Design the part that clamps a sunken push button to its panel from behind. Datums are the button's axis and the panel's back face.

The button's shank passes through you and needs a 22.3 +0.4/0 mm hole. Round it, a 30.3 mm housing comes through the panel (hole up to 31 mm) and ends up to 7.4 mm behind the datum face; start at least 1.3 mm clear of it. A fixing collar, 30 mm wide and reaching 18.5 mm below the axis, bears on your rear, which may lie at most 9.9 mm behind the datum face. Keep the collar from turning.

The collar pushes toward the panel with up to 1,700 N round the hole, and a knob adds 2.5 N m. The panel is painted steel, and you must earth to it. Earth wires arrive from behind on 6.3 x 0.8 mm receptacles, one each side. Neighbouring units stand 50 mm away sideways and 65 mm in height. We build 50,000 a year, for dry cabinets.

The front must lie at least 8.7 mm behind the panel and the rear at most 9.9 mm, so the plate has to be thin. Strip of 0.8 mm with claws reaching 8.8 mm puts the rear at 9.6 mm, and 0.8 mm is also the receptacle's blade thickness.

Flat strip would fold under 1,700 N. Both long edges therefore bend rearward into a channel, whose 30.6 mm flat takes the collar; a lip 19 mm below the axis sits under it. The flanges run out into the two 6.3 mm earth tabs.

Three claws splay forward at 75 degrees and end in four sharp points, which cut the paint, earth the part and resist the knob. A coined dart stiffens the bend behind each point.

S355 bends soft at a radius of one thickness in a progressive die, with relief slots beside the lip and low claws. It is then carbonitrided for strength and zinc flake coated. The narrow flange above the tabs is the weakest section and works near yield, so it needs a load test.

The part in FreeCAD (millimetres):

```python
"""Bracket, built about the button's axis (z), with +z toward the panel and +y up.

z = 0 is the front of the web, which starts 8.8 mm behind the panel's back face.
"""

import FreeCAD as App
import Part
from FreeCAD import Vector
from math import cos, radians, sin, tan

SHANK_HOLE = 22.5  # takes a 22 mm device: 22.3 +0.4/0, IEC 60947-5-1
T, BEND_R = 0.8, 0.8
WEB_HALF, WEB_TOP, WEB_BOTTOM = 15.3, 19.8, -21.8
CORNER = 0.8
SIDE_ANGLE, SIDE_H, WAIST_H = 85, 6.1, 2.7  # the channel takes a fixing collar 30 wide
TAPER_TOP, TAPER_BOTTOM, TAPER_R = -7.2, -12.6, 4
TAB_W, TAB_L, TAB_CORNER, NOTCH_R = 6.3, 7.8, 0.5, 0.4  # earth tab for a 6.3 x 0.8 receptacle, IEC 61210
SLIT_W, DETENT_D, DETENT_FROM_TIP = 1.1, 1.9, 2.9  # keyhole slit, which parts the tab into two blades
LEAD_IN_L, LEAD_IN = 0.9, 0.15  # bevel on both faces of the tab's tip, IEC 61210
CLAW_ANGLE, CLAW_L = 75, 8.5  # splayed, so that they spring; they start the web clear of the housing, even on the thinnest panel
TOP_CLAW_W, TOP_CLAW_Y = 18, 20.2
LOW_CLAW_W, LOW_CLAW_X, LOW_CLAW_Y = 6, 11.4, -21.5
LIP_ANGLE, LIP_W, LIP_L, LIP_Y = 90, 8.7, 6, -18.2  # under a fixing collar that reaches 18.5 below the axis
SLOT_W, NICK_D = 1, 0.8
DART_R, DART_LEG = 1.6, 1.35
TAB_TIP = WAIST_H + TAB_L

X, Z = Vector(1, 0, 0), Vector(0, 0, 1)


def lines(*points):
    """Straight edges from point to point on XY."""
    return Part.makePolygon([Vector(x, y, 0) for x, y in points]).Edges


def arch(x, y, d):
    """The round end of a slot, from its left side to its right."""
    return [Part.Arc(Vector(x - d / 2, y, 0), Vector(x, y + d / 2, 0), Vector(x + d / 2, y, 0)).toShape()]


def sheet(edges):
    """A flat piece of sheet, with its upper face on XY."""
    return Part.Face(Part.Wire(edges)).extrude(Vector(0, 0, -T))


def make_web():
    """The flat middle of the bracket, up to where its bends start."""
    gap, inner, outer = LIP_W / 2 + SLOT_W, LOW_CLAW_X - LOW_CLAW_W / 2, LOW_CLAW_X + LOW_CLAW_W / 2
    edges = lines((0, LIP_Y), (gap - SLOT_W, LIP_Y))
    edges += arch(gap - SLOT_W / 2, LIP_Y, SLOT_W)
    edges += lines((gap, LIP_Y), (gap, WEB_BOTTOM + CORNER), (gap + CORNER, WEB_BOTTOM),
                   (inner - SLOT_W, WEB_BOTTOM), (inner - SLOT_W, LOW_CLAW_Y))
    edges += arch(inner - SLOT_W / 2, LOW_CLAW_Y, SLOT_W)
    edges += lines((inner, LOW_CLAW_Y), (outer, LOW_CLAW_Y))
    edges += arch(outer + NICK_D / 2, LOW_CLAW_Y, NICK_D)
    edges += lines((outer + NICK_D, LOW_CLAW_Y), (outer + NICK_D, WEB_BOTTOM),
                   (WEB_HALF, WEB_BOTTOM), (WEB_HALF, WEB_TOP), (TOP_CLAW_W / 2, WEB_TOP), (TOP_CLAW_W / 2, TOP_CLAW_Y),
                   (0, TOP_CLAW_Y), (0, LIP_Y))
    half = sheet(edges)
    web = half.fuse(half.mirror(Vector(), X)).removeSplitter()
    return web.cut(Part.makeCylinder(SHANK_HOLE / 2, 3 * T, Vector(0, 0, -2 * T)))


def upright_edges(shape, *points):
    """The edges through the thickness of a flat sheet at the given corners."""
    middles = [Vector(x, y, -T / 2) for x, y in points]
    return [e for e in shape.Edges if any((e.CenterOfMass - m).Length < 1e-4 for m in middles)]


def flat_side():
    """A side flange, which narrows and then runs out into a slit earth tab."""
    tab_top, tab_middle = WEB_BOTTOM + TAB_W, WEB_BOTTOM + TAB_W / 2
    slit_low, slit_high = tab_middle - SLIT_W / 2, tab_middle + SLIT_W / 2
    detent_y = TAB_TIP - DETENT_FROM_TIP
    side = sheet(lines(
        (WEB_BOTTOM, 0), (WEB_TOP, 0), (WEB_TOP, SIDE_H - CORNER), (WEB_TOP - CORNER, SIDE_H),
        (TAPER_TOP, SIDE_H), (TAPER_BOTTOM, WAIST_H), (tab_top, WAIST_H),
        (tab_top, TAB_TIP - TAB_CORNER), (tab_top - TAB_CORNER, TAB_TIP),
        (slit_high + TAB_CORNER, TAB_TIP), (slit_high, TAB_TIP - TAB_CORNER), (slit_high, detent_y),
        (slit_low, detent_y), (slit_low, TAB_TIP - TAB_CORNER), (slit_low - TAB_CORNER, TAB_TIP),
        (WEB_BOTTOM + TAB_CORNER, TAB_TIP), (WEB_BOTTOM, TAB_TIP - TAB_CORNER), (WEB_BOTTOM, 0)))
    side = side.makeFillet(TAPER_R, upright_edges(side, (TAPER_BOTTOM, WAIST_H), (TAPER_TOP, SIDE_H)))
    side = side.makeFillet(NOTCH_R, upright_edges(side, (tab_top, WAIST_H)))
    side = side.cut(Part.makeCylinder(DETENT_D / 2, 3 * T, Vector(tab_middle, detent_y, -2 * T)))

    # a lead-in on both faces of the earth tab
    for face_z, depth in ((0, -LEAD_IN), (-T, LEAD_IN)):
        start = Vector(WEB_BOTTOM, TAB_TIP - LEAD_IN_L, face_z)
        bevel = Part.makePolygon([start, Vector(WEB_BOTTOM, TAB_TIP, face_z + depth),
                                  Vector(WEB_BOTTOM, TAB_TIP, face_z), start])
        side = side.cut(Part.Face(bevel).extrude(Vector(TAB_W, 0, 0)))
    return side


def flat_claw(width, points):
    """A claw that ends in right-angled points, which bite into the panel's back."""
    step = width / points / 2
    teeth = [(width / 2 - i * step, CLAW_L if i % 2 else CLAW_L - step) for i in range(2 * points + 1)]
    return sheet(lines((-width / 2, 0), (width / 2, 0), *teeth, (-width / 2, 0)))


def flat_lip():
    """The lip under the fixing collar."""
    return sheet(lines((-LIP_W / 2, 0), (LIP_W / 2, 0), (LIP_W / 2, LIP_L - CORNER), (LIP_W / 2 - CORNER, LIP_L),
                       (CORNER - LIP_W / 2, LIP_L), (-LIP_W / 2, LIP_L - CORNER), (-LIP_W / 2, 0)))


def folded(flat, left, right, angle):
    """A flange with its bend, which starts on the x axis and curls toward +z."""
    centre = Vector(0, 0, BEND_R)
    root = Part.Face(Part.makePolygon([Vector(left, 0, -T), Vector(right, 0, -T), Vector(right, 0, 0),
                                       Vector(left, 0, 0), Vector(left, 0, -T)]))
    bend = root.revolve(centre, X, angle)
    return bend.fuse(flat.rotated(centre, X, angle)).removeSplitter()


def dart():
    """The round gusset that is coined into the inside of a claw's bend."""
    half = radians(CLAW_ANGLE / 2)
    along, up = Vector(0, cos(half), sin(half)), Vector(0, -sin(half), cos(half))
    middle = Vector(0, BEND_R * tan(half) - DART_LEG, 0) + along * (DART_LEG * cos(half)) - up * DART_R
    rod = Part.makeCylinder(DART_R, 4 * DART_LEG, Vector(0, 0, -2 * DART_LEG))
    rod = rod.rotated(Vector(), X, CLAW_ANGLE / 2 - 90).translated(middle)

    # the space inside the bend, and a quarter of the way into the sheet
    reach, angle = 4 * DART_LEG, radians(CLAW_ANGLE)
    corner = Vector(-2 * DART_R, (BEND_R + T / 4) * tan(half), -T / 4)
    wedge = Part.Face(Part.makePolygon([corner, corner + Vector(0, reach * cos(angle), reach * sin(angle)),
                                        corner - Vector(0, reach, 0), corner]))
    return rod.common(wedge.extrude(Vector(4 * DART_R, 0, 0)))


def placed(shape, placement):
    """A copy of the shape at the placement."""
    return shape.transformed(placement.toMatrix())


RIGHT_FOLD = App.Placement(Vector(WEB_HALF, 0, -T), App.Rotation(Vector(1, 1, 0), 180))
LEFT_FOLD = App.Placement(Vector(-WEB_HALF, 0, -T), App.Rotation(Vector(1, -1, 0), 180))
LIP_FOLD = App.Placement(Vector(0, LIP_Y, -T), App.Rotation(X, 180))
TOP_FOLD = App.Placement(Vector(0, TOP_CLAW_Y, 0), App.Rotation())
LOW_FOLDS = [App.Placement(Vector(x, LOW_CLAW_Y, 0), App.Rotation(Z, 180)) for x in (-LOW_CLAW_X, LOW_CLAW_X)]
DARTS = [App.Placement(Vector(x, TOP_CLAW_Y, 0), App.Rotation()) for x in (-TOP_CLAW_W / 4, TOP_CLAW_W / 4)] + LOW_FOLDS

side = folded(flat_side(), WEB_BOTTOM, WEB_TOP, SIDE_ANGLE)
lip = folded(flat_lip(), -LIP_W / 2, LIP_W / 2, LIP_ANGLE)
rib = dart()
top_claw = folded(flat_claw(TOP_CLAW_W, 2), -TOP_CLAW_W / 2, TOP_CLAW_W / 2, CLAW_ANGLE)
low_claw = folded(flat_claw(LOW_CLAW_W, 1), -LOW_CLAW_W / 2, LOW_CLAW_W / 2, CLAW_ANGLE)

flanges = [placed(side, RIGHT_FOLD), placed(side.mirror(Vector(), X), LEFT_FOLD)]
flanges += [placed(lip, LIP_FOLD), placed(top_claw, TOP_FOLD)]
flanges += [placed(low_claw, fold) for fold in LOW_FOLDS]
bracket = make_web().multiFuse(flanges).removeSplitter()
bracket = bracket.multiFuse([placed(rib, place) for place in DARTS]).removeSplitter()

result = bracket
Part.show(result)
```
